- Carries the bulb holder across the inside of a lamp's conical housing.
- Datum: the lamp's axis.
- Housing: two 12 mm bosses facing down, M4 threads 110 mm apart. The chamber is 126 mm across at that level.
- Holder, hung underneath: porcelain, Ø40, two ears with M4 screws 58 mm apart. Two live posts, Ø4, at 8 mm either side of the axis, stand up 6 mm above its base and are wired from above.
- Load: 50 N upwards while a bulb is screwed in; holder and bulb weigh under 0.2 kg.
- It must conduct to the earthed housing through its seats and screws.
- Warm and dry.
- 1,500 a year, at low cost.

A flat strip is enough, so there is nothing to bend. It is laser cut from 3 mm aluminium 5052-H32 and tumbled to take off the sharp edges. Bare aluminium gives the earth path to the housing.

The strip is 12 mm wide with round ends, matching the bosses, and 122 mm long, which fits the chamber. In the middle it widens to a 46 mm disc with a 28 mm eye. The posts reach 10 mm from the axis, so 4 mm of air remains between them and the metal, and the wires can be fitted from above.

The weakest section is at the holder's screw holes, where 7.5 mm of width is left. With 25 N at each end and a 26 mm lever, the stress is 650 / (7.5 × 3.04² / 6) = 56 MPa, well below this alloy's yield. All four holes are 4.5 mm, clearance for M4.

The part in FreeCAD (millimetres):

```python
"""Holder bridge."""

import FreeCAD as App
import Part
from FreeCAD import Vector

CLEARANCE = {4: 4.5, 5: 5.5, 6: 6.6, 8: 9}
BRIDGE_HOLES = 110
HOLDER_HOLES = 58
BRIDGE_T, BRIDGE_W, BRIDGE_HUB, BRIDGE_EYE = 3.04, 12, 46, 28
BRIDGE_SCREWS = [(-BRIDGE_HOLES / 2, 0), (BRIDGE_HOLES / 2, 0)]
HOLDER_SCREWS = [(-HOLDER_HOLES / 2, 0), (HOLDER_HOLES / 2, 0)]

hub = Part.makeCylinder(BRIDGE_HUB / 2, BRIDGE_T)

x, r = BRIDGE_HOLES / 2, BRIDGE_W / 2
outline = Part.Wire([
    Part.LineSegment(Vector(-x, -r, 0), Vector(x, -r, 0)).toShape(),
    Part.Arc(Vector(x, -r, 0), Vector(x + r, 0, 0), Vector(x, r, 0)).toShape(),
    Part.LineSegment(Vector(x, r, 0), Vector(-x, r, 0)).toShape(),
    Part.Arc(Vector(-x, r, 0), Vector(-x - r, 0, 0), Vector(-x, -r, 0)).toShape(),
])
bridge = Part.Face(outline).extrude(Vector(0, 0, BRIDGE_T))
bridge = bridge.fuse(hub).removeSplitter()

bridge = bridge.cut(Part.makeCylinder(BRIDGE_EYE / 2, BRIDGE_T + 2, Vector(0, 0, -1)))
for px, py in BRIDGE_SCREWS + HOLDER_SCREWS:
    bridge = bridge.cut(
        Part.makeCylinder(CLEARANCE[4] / 2, BRIDGE_T + 2, Vector(px, py, -1))
    )

result = bridge
Part.show(result)
```
